We need 200 a year of the left side plate for a robot's cantilevered bridge. A plate gripper runs along its left face.

Y runs forward from the rear heel's face, Z up from the axis of the screw that moves the bridge.

- Heel at Y 0 and nose at Y 614 are screwed to its ends: M4 at Z -28, 27 and 81.
- Gripper rail on the left: 440 mm long, middle at Y 324, Z 20, eight M4 screws at 60 mm. The carriage must stop at the rail's ends.
- Home switch, M4 x 0.5: Y 119.7, Z 7.5.
- Bridge nut at Y 18, Z 0: 16 mm barrel, M4 screws 12 mm above and below, 100 N of thrust.
- Conduit bracket on the right: two M4 screws 24 mm apart, at Y 80, Z 86.
- The probe head passes 12.4 mm to the right of the rail's seat.

Pipetting lifts the bridge; this side's share is up to 110 N at Y 561. The bridge moves all day, so weight counts.

Stiff in height, thin and light: that calls for a plate on edge. I laser-cut it from 8 mm 6061-T6, a little over length, and mill the ends square to 614 x 153 mm, then tap and ream it. A laser's edge that leans 0.1 mm over the 8 mm would point the plate almost 8 mm aside at the nose. The plate's thickness leaves 4.4 mm to the probe head, and 8 mm is enough for M4 threads in the ends.

Four openings of 220 x 28 mm take out 0.5 of 2.0 kg. They lie above and below the rail, whose screws need the solid band between them. Even if the openings ran the full length, the plate would bend only 110 x 561³ / (3 x 69,000 x 1.30 x 10⁶) = 0.07 mm.

Two reamed holes take 6 mm stop pins, 223 mm either side of the rail's middle. The pins' inner faces are then level with the rail's ends, so the carriage can use the whole rail but can't leave it.

The nut has a 16.25 mm hole near the heel, where its thrust goes almost straight into the rear of the bridge.

CAD program (build123d, mm):

```python
"""Left bridge side.

Here x runs to the right, y to the rear and z up. The brief's Y is 292 - y, and its Z is z - 645; the rail's seat is at x = -44.
"""

from build123d import *

X = Vector(1, 0, 0)
Y = Vector(0, 1, 0)
CUT = Mode.SUBTRACT
SIDES = (-1, 1)
PITCH = {2: 0.4, 2.5: 0.45, 3: 0.5, 4: 0.7, 5: 0.8, 6: 1, 6.35: 0.907, 8: 1.25}
TIGHT = -0.03
SWITCH_D = 4
SWITCH_PITCH = 0.5
PLATE_T = 8
BOARD_HOLES = [(a * 85, b * 43) for a in (-1, 0, 1) for b in SIDES]
NUT = {5: (18, 3, 8, 8, 6.5, 2.5), 8: (22, 3.5, 10.2, 10, 8, 3), 12: (32, 5, 16, 14, 12, 4)}  # flange, its thickness, barrel, its length, screw radius, screw
BLOCK_H = 28
BLOCK_L = 61.4
RAIL_PITCH = 60
HOME_OFF = 15
HOME_BESIDE = 12.5
BEAM_Y = 330
X_SCREW = (274, 645)
LEFT_X, RIGHT_X, BRIDGE_Z, BRIDGE_TOP, BRIDGE_FRONT = -44, 81, 585, 738, -322
HEEL_BACK = BEAM_Y - BLOCK_H
HEEL_T = 10
HEEL_Y = HEEL_BACK - HEEL_T
BRIDGE_BOLTS = [(x + PLATE_T / 2, z) for x in (LEFT_X, RIGHT_X) for z in (617, 672, 726)]
Y_RAIL_L = 440
Y_RAILS = {-1: (-32, 665), 1: (-45, 612)}  # middle (y, z) of the gripper's and the probes' rail
Y_PLAY = (Y_RAIL_L - BLOCK_L) / 2
Y_SHORT = {-1: 0, 1: 35}  # how far short of its rail's rear end each carriage stops
BRIDGE_BOARDS = [(-150, 686), (100, 686)]
BRACKET_Z = 731
BRACKET_BOLTS = [(-12, 0), (12, 0)]
BRACKETS_Y = {-1: (212,), 1: (212, 165)}


def on_x(x, points):
    return [Vector(x, y, z) for y, z in points]


def on_y(y, points):
    return [Vector(x, y, z) for x, z in points]


def about(centre, offsets):
    return [(centre[0] + a, centre[1] + b) for a, b in offsets]


def pair(radius, upright=False):
    return [(0, s * radius) if upright else (s * radius, 0) for s in SIDES]


def rail_holes(length):
    count = int((length - 12) // RAIL_PITCH) + 1
    return [(k - (count - 1) / 2) * RAIL_PITCH for k in range(count)]


def block(xs, ys, zs, mode=Mode.ADD):
    with Locations((sum(xs) / 2, sum(ys) / 2, sum(zs) / 2)):
        Box(*(abs(b - a) for a, b in (xs, ys, zs)), mode=mode)


def across(axis, at):
    """The sketch plane square to an axis: (y, z), (x, z) or (x, y)."""
    return Plane.YZ.offset(at) if axis == X else Plane.XZ.offset(-at) if axis == Y else Plane.XY.offset(at)


def prism(axis, span, corners, mode=Mode.ADD):
    """An outline extruded along an axis; a third number rounds that corner."""
    with BuildSketch(across(axis, span[0])) as outline:
        Polygon(*[c[:2] for c in corners], align=None)
        for u, v, radius in (c for c in corners if len(c) == 3):
            fillet(outline.vertices().sort_by_distance((u, v, 0))[0], radius)
    extrude(outline.sketch, span[1] - span[0], dir=axis, mode=mode)


def rounded(centre, length, width, radius):
    return [(centre[0] + a * length / 2, centre[1] + b * width / 2, radius) for a, b in ((-1, -1), (1, -1), (1, 1), (-1, 1))]


def rounds(points, way, d, length, mode=CUT):
    """Cylinders that start on a face whose normal is way, and run into it."""
    with Locations(*[Plane(p, z_dir=way) for p in points]):
        Cylinder(d / 2, length, align=(Align.CENTER, Align.CENTER, Align.MAX), mode=mode)


def drill(points, way, d, depth, sink=0, flat=False):
    """A plain hole; flat asks the shop for a flat floor."""
    rounds(points, way, d, depth)
    if sink:
        with Locations(*[Plane(p, z_dir=way) for p in points]):
            Cone(d / 2, sink / 2, (sink - d) / 2, align=(Align.CENTER, Align.CENTER, Align.MAX), mode=CUT)


def ream(points, way, d, depth):
    rounds(points, way, d, depth)


def tap(points, way, d, depth, floor=0, pitch=0):
    """A thread, coarse unless a pitch is given, and the core hole under it: three pitches more, or down to a flat floor."""
    rounds(points, way, d, depth)
    rounds(points, way, core(d, pitch), floor or depth + 3 * (pitch or PITCH[d]))


def core(d, pitch=0):
    return round((d - (pitch or PITCH[d])) * 20) / 20


def switch_seat(points, way, depth):
    tap(points, way, SWITCH_D, depth, pitch=SWITCH_PITCH)


def nut_seat(place, at, centre, way, d, thickness, upright=False):
    drill(place(at, [centre]), way, NUT[d][2] + 0.25, thickness)
    tap(place(at, about(centre, pair(NUT[d][4], upright))), way, NUT[d][5], thickness)


def y_stops(s):
    reach = Y_RAIL_L / 2 + 3
    return about(Y_RAILS[s], [(-reach, 0), (reach - Y_SHORT[s], -HOME_BESIDE if Y_SHORT[s] else 0)])


def y_switch(s):
    return about(Y_RAILS[s], [(Y_PLAY - Y_SHORT[s] + HOME_OFF, -HOME_BESIDE)])


s = -1

x = LEFT_X if s < 0 else RIGHT_X  # the face that carries the rail
with BuildPart() as side:
    block((x, x + PLATE_T), (BRIDGE_FRONT, HEEL_Y), (BRIDGE_Z, BRIDGE_TOP))
    for y, way in ((BRIDGE_FRONT, -Y), (HEEL_Y, Y)):
        tap(on_y(y, [b for b in BRIDGE_BOLTS if b[0] * s > 0]), way, 4, 12)
    tap(on_x(x, about(Y_RAILS[s], [(y, 0) for y in rail_holes(Y_RAIL_L)])), -X, 4, PLATE_T)
    ream(on_x(x, y_stops(s)), -X, 6 + TIGHT, PLATE_T)
    switch_seat(on_x(x, y_switch(s)), -X, PLATE_T)
    tap(on_x(x, [p for y in BRACKETS_Y[s] for p in about((y, BRACKET_Z), BRACKET_BOLTS)]), -X, 4, PLATE_T)
    if s < 0:
        nut_seat(on_x, x, X_SCREW, -X, 12, PLATE_T, upright=True)
        for y, z in ((y, z) for y in (-170, 90) for z in (615, 712)):
            prism(X, (x, x + PLATE_T), rounded((y, z), 220, 28, 12), CUT)
    else:
        drill(on_x(x, [X_SCREW]), -X, 16, PLATE_T)
        tap(on_x(x, [p for at in BRIDGE_BOARDS for p in about(at, BOARD_HOLES)]), -X, 3, PLATE_T)

result = side.part
```
